- Body of a table-top food warmer's stand. It joins four legs, carries a pan ring and lets a barrel lid roll down at the back.
- Datum: centre of the plan, at the frame's underside; x along, y back, z up (mm).
- Legs: 32 mm tubes against the end faces, axes x ±332, y ±150.
- Pan ring: 516 x 311 outside, centred at y -5, z 50 to 98; steadied along its front. The pan's rim overhangs it to y -182.5, lowest point z 73.
- Lid: 558 wide over its arms. Its hinges drop in from above, y ±39, out to x ±301.
- Inside each end wall: a pan bracket, which meets the wall at y ±38, z 22 to 63, and a stiffener 14 deep, 22 high.
- Handles: M6 screws at y ±85, z 63; 180 N upward per end, 35 mm out.
- Steam and daily washing. No dedicated forming tool. 2,400 a year.

The lid needs an open back, so I fold a band that stops just round the rear corners. It is laser-cut 2 mm stainless 304, bent on standard tools, with its corners welded. The 632 mm length puts the end walls against the legs.

Each handle twists its wall with 180 x 35 = 6.3 N m. A 35 mm ledge folded in at the top stiffens the wall, and the stiffener does the same at the foot. The ledges leave 562 mm between them, 2 mm clear of the lid's arms on each side. A notch 80 mm long lets each hinge drop through; its curved bottom reaches x 305, past the hinge's end.

The front is lowered to 70 mm, 3 mm under the pan's rim, and folds inward 27.5 mm to meet the ring. Reliefs 2 mm wide end the folds, and the rail's corners are mitred 17 mm for the brake's punch.

CAD program (FreeCAD, mm):

```python
"""Frame."""

import math

import FreeCAD as App
import Part
from FreeCAD import Vector

FRAME_L, FRAME_W, FRAME_H, FRAME_T = 632, 376, 84, 2
FRAME_Z = 209
CORNER_R, FOLD_R = 8, 4  # outside radii
LEDGE_W = 35
RAIL_H = 70
RAIL_MITRE = 17  # room for the brake's punch
NOTCH_L, NOTCH_SIDE, NOTCH_DEPTH = 80, 16, 24  # the hinges drop in here
RELIEF = FRAME_T  # at the ends of the folds
LEDGE_FOLD = FRAME_W - 2 * (CORNER_R + RELIEF)
LEDGE_X = FRAME_L / 2 - LEDGE_W
M6_CLEAR = 6.6
SIDE_POSTS = 170
SIDE_POST_Z = 272
PAN_Y = -5  # the rim lies under the lid's front lip; the rear lip rolls past it with 4 to spare
WATER_MOUTH = (505, 300)
RING_T = 2.5
RING_GAP = 3
RING_W = WATER_MOUTH[1] + 2 * (RING_GAP + RING_T)
RAIL_W = (FRAME_W - RING_W) / 2 + PAN_Y
SIDES = (1, -1)

x, y = FRAME_L / 2, FRAME_W / 2
CORNER_IN, FOLD_IN = CORNER_R - FRAME_T, FOLD_R - FRAME_T  # inside radii


def rounded_box(length, width, height, radius):
    """A box on the XY plane, centred on Z, with rounded upright edges."""
    box = Part.makeBox(length, width, height, Vector(-length / 2, -width / 2, 0))
    upright = [e for e in box.Edges if abs(e.Vertexes[0].Z - e.Vertexes[1].Z) > height / 2]
    return box.makeFillet(radius, upright)


def fold(flat, wall, length):
    """A sheet bent down along Y, its flat towards -X. The outer faces would meet at the origin."""
    outer = FOLD_R - FOLD_R * math.sqrt(0.5)
    inner = FOLD_R - FOLD_IN * math.sqrt(0.5)
    outside = Part.Arc(Vector(-FOLD_R, 0, 0), Vector(-outer, 0, -outer), Vector(0, 0, -FOLD_R))
    wall_end = Part.makePolygon([
        Vector(0, 0, -FOLD_R),
        Vector(0, 0, -wall),
        Vector(-FRAME_T, 0, -wall),
        Vector(-FRAME_T, 0, -FOLD_R),
    ])
    inside = Part.Arc(
        Vector(-FRAME_T, 0, -FOLD_R), Vector(-inner, 0, -inner), Vector(-FOLD_R, 0, -FRAME_T)
    )
    flat_end = Part.makePolygon([
        Vector(-FOLD_R, 0, -FRAME_T),
        Vector(-flat, 0, -FRAME_T),
        Vector(-flat, 0, 0),
        Vector(-FOLD_R, 0, 0),
    ])
    section = Part.Wire([outside.toShape(), *wall_end.Edges, inside.toShape(), *flat_end.Edges])
    return Part.Face(section).extrude(Vector(0, length, 0))


def relief():
    """Cuts through a sheet along X, with a round bottom. It is open at the top."""
    slot = Part.makeBox(FRAME_T, RELIEF, RELIEF, Vector(0, -RELIEF / 2, -RELIEF / 2))
    bottom = Part.makeCylinder(RELIEF / 2, FRAME_T, Vector(0, 0, -RELIEF / 2), Vector(1, 0, 0))
    return slot.fuse(bottom)


def ledge():
    """The flat of the right ledge. It runs on over the corners, where it is welded down."""
    front = Vector(LEDGE_X + NOTCH_SIDE, -NOTCH_L / 2, 0)
    back = Vector(LEDGE_X + NOTCH_SIDE, NOTCH_L / 2, 0)
    strip = Part.makeBox(LEDGE_W - FOLD_R, FRAME_W, FRAME_H, Vector(LEDGE_X, -y, 0))
    sides = Part.makePolygon([
        back,
        Vector(LEDGE_X, NOTCH_L / 2, 0),
        Vector(LEDGE_X, -NOTCH_L / 2, 0),
        front,
    ])
    bottom = Part.Arc(front, Vector(LEDGE_X + NOTCH_DEPTH, 0, 0), back).toShape()
    notch = Part.Face(Part.Wire([*sides.Edges, bottom])).extrude(Vector(0, 0, FRAME_H))
    plate = rounded_box(FRAME_L, FRAME_W, FRAME_T, CORNER_R)
    return plate.translated(Vector(0, 0, FRAME_H - FRAME_T)).common(strip).cut(notch)


def wall_cuts():
    """Room for the ledge's fold, its reliefs, and the screw holes of an end wall."""
    inside = x - FRAME_T
    width = LEDGE_FOLD + 2 * RELIEF
    room = Part.makeBox(
        FRAME_T, width, 2 * FOLD_R, Vector(inside, -width / 2, FRAME_H - FOLD_R)
    )
    reliefs = [
        relief().translated(Vector(inside, s * (LEDGE_FOLD + RELIEF) / 2, FRAME_H - FOLD_R))
        for s in SIDES
    ]
    holes = [
        Part.makeCylinder(
            M6_CLEAR / 2,
            FRAME_T,
            Vector(inside, s * SIDE_POSTS / 2, SIDE_POST_Z - FRAME_Z),
            Vector(1, 0, 0),
        )
        for s in SIDES
    ]
    return room.multiFuse(reliefs + holes)


def rail_cut():
    """The right half of the front is lowered to the rail's fold."""
    room = Part.makeBox(LEDGE_X, FRAME_T, FRAME_H, Vector(0, -y, RAIL_H - FOLD_R))
    end = relief().rotated(Vector(0, 0, 0), Vector(0, 0, 1), 90)
    return room.fuse(end.translated(Vector(LEDGE_X - RELIEF / 2, -y, RAIL_H - FOLD_R)))


# right half of the band
band_h = FRAME_H - FRAME_T
band = rounded_box(FRAME_L, FRAME_W, band_h, CORNER_R)
band = band.cut(rounded_box(FRAME_L - 2 * FRAME_T, FRAME_W - 2 * FRAME_T, band_h, CORNER_IN))
band = band.cut(Part.makeBox(x, FRAME_W, FRAME_H, Vector(-x, -y, 0)))
band = band.cut(Part.makeBox(LEDGE_X, y, FRAME_H))  # the back is open between the ledges

# fold of the ledge
ledge_fold = fold(2 * FOLD_R, 2 * FOLD_R, LEDGE_FOLD)
ledge_fold = ledge_fold.translated(Vector(x, -LEDGE_FOLD / 2, FRAME_H))

# rail, out to the pan ring
rail = fold(RAIL_W, RAIL_H, LEDGE_X - RELIEF)
rail = rail.rotated(Vector(0, 0, 0), Vector(0, 0, 1), -90).translated(Vector(0, -y, RAIL_H))
corner = Vector(LEDGE_X - RELIEF, RAIL_W - y, RAIL_H - FRAME_T / 2)
rail = rail.makeChamfer(
    RAIL_MITRE, [e for e in rail.Edges if e.CenterOfMass.isEqual(corner, 0.01)]
)

half = band.cut(rail_cut()).cut(wall_cuts())
half = half.fuse(ledge()).fuse(ledge_fold).fuse(rail).removeSplitter()
frame = half.fuse(half.mirror(Vector(0, 0, 0), Vector(1, 0, 0))).removeSplitter()

result = frame
Part.show(result)
```
